Design the rod that carries an air cylinder's force from its piston to the user's fitting. The datum is the face where the piston's front rests on the rod; distances run forward from it.

- Piston: 6 mm thick, 5 mm H7 hole, with a 90° countersink 7.5 mm wide at the rear. The joint must be airtight and permanent.
- Guide collar: 8.015 mm hole, from 25.2 to 31.7 mm with the rod retracted. Its seal has a free lip diameter of 7.58 mm and is pushed on over the front end.
- The housing's front face lies at 34.2 mm; the tip may reach 50 mm.
- Front end: No. 8-32 UNC-2A, at least 5 mm of full thread. A spanner must hold the rod outside the housing.
- Loads: 201 N push, 151 N pull, 5 N across the tip; end blows of 0.038 J.
- Greased, indoors; 10,000 a year.

Ground 304 bar, 7.98 mm across, resists rust and needs no further work where it slides. Only its ends are turned.

The tail is ground to 5.025 mm. The press fit centres and seals; the end is then staked into the countersink, and that head takes the pull: 151 N / 24 mm² = 6 MPa on the countersink. A blow at the front stop pulls on it far harder, but the stud yields first, at 9 mm² × 350 MPa = 3150 N. Over the 19.5 mm² where the head would shear off, that is 162 MPa, and the bar bears about 200 MPa in shear. Before staking the tail stands 0.7 mm proud, which is the metal for the head.

The front shoulder lies at 37.7 mm. A 30° ramp narrows it to about 7.1 mm, less than the seal's free lip, so the seal slides on uncut. The 6 mm spanner flats are 3 mm long and run out in ramps at 33.0 mm, clear of the collar at 31.7 mm.

The stud is 8 mm long. It is the weakest section, so it has a 0.4 mm root radius and no undercut. A rigidly coupled load could still bring it to yield at the stops.

CAD program (FreeCAD, mm):

```python
"""Piston rod. Z = 0 is the shoulder that the piston bears on. Before staking, the head's metal stands on the tail."""

import FreeCAD as App
import Part
from FreeCAD import Vector
from math import radians, tan

STROKE = 25
STROKE_MARGIN = 0.2  # keeps the stroke within its tolerance of +1/0
RAMP_ANGLE = 30  # the seal's lead-in at the front end, and the run-outs of the flats
RING_LIP = 1.5
RING_T = 1
MOUTH_CHAMFER = 0.3
COLLAR_L = 6.5
PISTON_L = 6
GUIDE_D = 8
ROD_PLAY = 0.02  # the middle of f7, to which the bar is sold
ROD_OUT = 3.5  # front face to shoulder, retracted
ROD_RAMP_L = 0.8
FLATS_AF = 6
FLATS_L = 3
STUD_D = 4.07  # class 2A allows 3.990 to 4.143
STUD_L = 8
STUD_ROOT_R = 0.4
STUD_CHAMFER = 0.55
TAIL_HOLE_D = 5
TAIL_PRESS = 0.025  # H7/s6, 0.007 tight at the least: the fit centres and seals, the head holds
HEAD_D = 7.5  # staked into a 90 degree countersink
RAMP = tan(radians(RAMP_ANGLE))
COLLAR_AT = RING_LIP + RING_T
TRAVEL = STROKE + STROKE_MARGIN
PISTON_AT = COLLAR_AT + COLLAR_L + TRAVEL
ROD_D = GUIDE_D - ROD_PLAY
ROD_L = PISTON_AT + ROD_OUT
TAIL_D = TAIL_HOLE_D + TAIL_PRESS


def rims(part, diameter, *heights):
    """The round edges of that diameter at those heights."""
    return [e for e in part.Edges if isinstance(e.Curve, Part.Circle)
            and abs(2 * e.Curve.Radius - diameter) < 1e-3
            and any(abs(e.Curve.Center.z - z) < 1e-3 for z in heights)]


staked = True

head_l = (HEAD_D - TAIL_D) / 2
upset_l = head_l * (HEAD_D**2 + HEAD_D * TAIL_D - 2 * TAIL_D**2) / (3 * TAIL_D**2)

profile = Part.makePolygon([Vector(x, 0, z) for x, z in (
    (0, 0), (ROD_D / 2, 0), (ROD_D / 2, ROD_L - ROD_RAMP_L),
    (ROD_D / 2 - ROD_RAMP_L * RAMP, ROD_L), (0, ROD_L), (0, 0))])
rod = Part.Face(profile).revolve(Vector(0, 0, 0), Vector(0, 0, 1), 360)

# Spanner flats; they run out in ramps, over which the rod seal slides on
profile = Part.makePolygon([Vector(-ROD_D, y, z) for y, z in (
    (FLATS_AF / 2, ROD_L), (FLATS_AF / 2, ROD_L - FLATS_L),
    (FLATS_AF, ROD_L - FLATS_L - FLATS_AF / 2 / RAMP), (FLATS_AF, ROD_L), (FLATS_AF / 2, ROD_L))])
flat = Part.Face(profile).extrude(Vector(2 * ROD_D, 0, 0))
rod = rod.cut(flat).cut(flat.mirror(Vector(0, 0, 0), Vector(0, 1, 0)))

# Stud
rod = rod.fuse(Part.makeCylinder(STUD_D / 2, STUD_L, Vector(0, 0, ROD_L))).removeSplitter()
rod = rod.makeChamfer(STUD_CHAMFER, rims(rod, STUD_D, ROD_L + STUD_L))
rod = rod.makeFillet(STUD_ROOT_R, rims(rod, STUD_D, ROD_L))

# Tail
if staked:
    tail = Part.makeCylinder(TAIL_D / 2, PISTON_L, Vector(0, 0, -PISTON_L))
    head = Part.makeCone(HEAD_D / 2, TAIL_D / 2, head_l, Vector(0, 0, -PISTON_L))
    tail = tail.fuse(head).removeSplitter()
else:
    tail = Part.makeCylinder(TAIL_D / 2, PISTON_L + upset_l, Vector(0, 0, -PISTON_L - upset_l))
    tail = tail.makeChamfer(MOUTH_CHAMFER, rims(tail, TAIL_D, -PISTON_L - upset_l))

result = rod.fuse(tail).removeSplitter()
Part.show(result)
```
